The devices on the end of a hoist's gear case need protection from dust and knocks, 60 times a year. From the output axis, in mm, that end face spans u −230 to 93 and v −95 to 105 with 28 mm corners, and carries M5 threads at u −160 and 23, v −86 and 96, a brake of 103 mm diameter and 50 high at (−161, 9), a cam switch 64 square and 64 high at (0, 0) with feet to v ±50, and a terminal strip 96 × 22 and 30 high at (−70, −62). One cable enters from above and one from below, each through an M16 gland, and a gasket 2 mm thick when pressed lies under the rim.

A deep closed shell with rounded corners suits casting, and at 60 a year a sand pattern is the tool that pays. I use A356 with 4 mm walls and 2° of draft, cast rim up over a core; only the rim is faced.

The body steps in by 7 mm from a 5 mm flange that follows the case's outline. Beside the brake's far end 4.7 mm remain free. Flutes in the wall let the four screws drop straight onto the flange, so the body needs no wider rim.

Depth comes from the cables. The cover is 137 mm deep, and the gland holes lie 97 mm from the rim, about 35 mm beyond the cam switch, so their nuts and the bending cables clear it. The holes are drilled square to the drafted walls, which lets the gland seals sit flat.

The part in CadQuery (millimetres):

```python
"""Hoist cover. x and y are u and v from the output axis; the case's end face lies at z = -157, and the cover reaches from its rim at z = -159 toward -z."""

import math
import cadquery as cq

CLEAR = {3: 3.4, 4: 4.5, 5: 5.5, 6: 6.6, 8: 9, 10: 11, 12: 13, 16: 16.5, 20: 21}
CASE_U = (-230, 93)
CASE_V = (-95, 105)
CASE_R = 28
COVER_Z = (-296, -159)
COVER_SCREWS, COVER_GLAND = [(u, v) for u in (-160, 23) for v in (CASE_V[0] + 9, CASE_V[1] - 9)], (-95, -256)
COVER_WALL, COVER_STEP, COVER_FLANGE, COVER_FLUTE, COVER_DRAFT = 4, 7, 5, 9, 2


def case_outline(inset=0):
    return (
        cq.Sketch()
        .rect(CASE_U[1] - CASE_U[0] - 2 * inset, CASE_V[1] - CASE_V[0] - 2 * inset)
        .vertices()
        .fillet(CASE_R - inset)
    )


COVER_SEAT = COVER_Z[1] - COVER_FLANGE
COVER_SLOPE = math.tan(math.radians(COVER_DRAFT))


def drafted(inset, depth):
    """The case's outline, narrowing from the cover's rim toward its end."""
    return (
        cq.Workplane("XY", origin=(sum(CASE_U) / 2, sum(CASE_V) / 2, COVER_Z[1]))
        .placeSketch(case_outline(inset))
        .extrude(-depth, taper=COVER_DRAFT)
    )


def cover_form(inset):
    end = COVER_Z[0] + inset
    depth = COVER_Z[1] - end
    form = drafted(COVER_STEP + inset, depth).faces("<Z").edges().fillet(14 - inset)
    # flutes over the screws
    flute = cq.Solid.makeCone(COVER_FLUTE + inset + depth * COVER_SLOPE, COVER_FLUTE + inset, depth)
    flutes = (
        cq.Workplane("XY", origin=(0, 0, end))
        .pushPoints(COVER_SCREWS)
        .eachpoint(lambda loc: flute.moved(loc), True)
    )
    return form.cut(flutes)


def cover_casting():
    # the corner between the form and the flange's seat
    seat_corner = cq.selectors.BoxSelector(
        (CASE_U[0] + 3, CASE_V[0] + 3, COVER_SEAT - 1),
        (CASE_U[1] - 3, CASE_V[1] - 3, COVER_SEAT + 1),
        boundingbox=True,
    )
    return (
        cover_form(0)
        .union(drafted(0, COVER_FLANGE))
        .edges(seat_corner)
        .fillet(3)
        .cut(cover_form(COVER_WALL))
    )


cover = cover_casting()

# screw holes
cover = cover.cut(
    cq.Workplane("XY", origin=(0, 0, COVER_Z[1]))
    .pushPoints(COVER_SCREWS)
    .circle(CLEAR[5] / 2)
    .extrude(-COVER_FLANGE)
)

# gland holes, square to the drafted walls
for v, s in ((CASE_V[1], 1), (CASE_V[0], -1)):
    at = (COVER_GLAND[0], v - s * (COVER_STEP + (COVER_Z[1] - COVER_GLAND[1]) * COVER_SLOPE), COVER_GLAND[1])
    angle = math.radians(90 + s * (90 - COVER_DRAFT))
    wall = cq.Plane(origin=at, xDir=(1, 0, 0), normal=(0, math.cos(angle), math.sin(angle)))
    cover = cover.cut(cq.Workplane(wall).circle(16.5 / 2).extrude(COVER_WALL, both=True))

result = cover
```
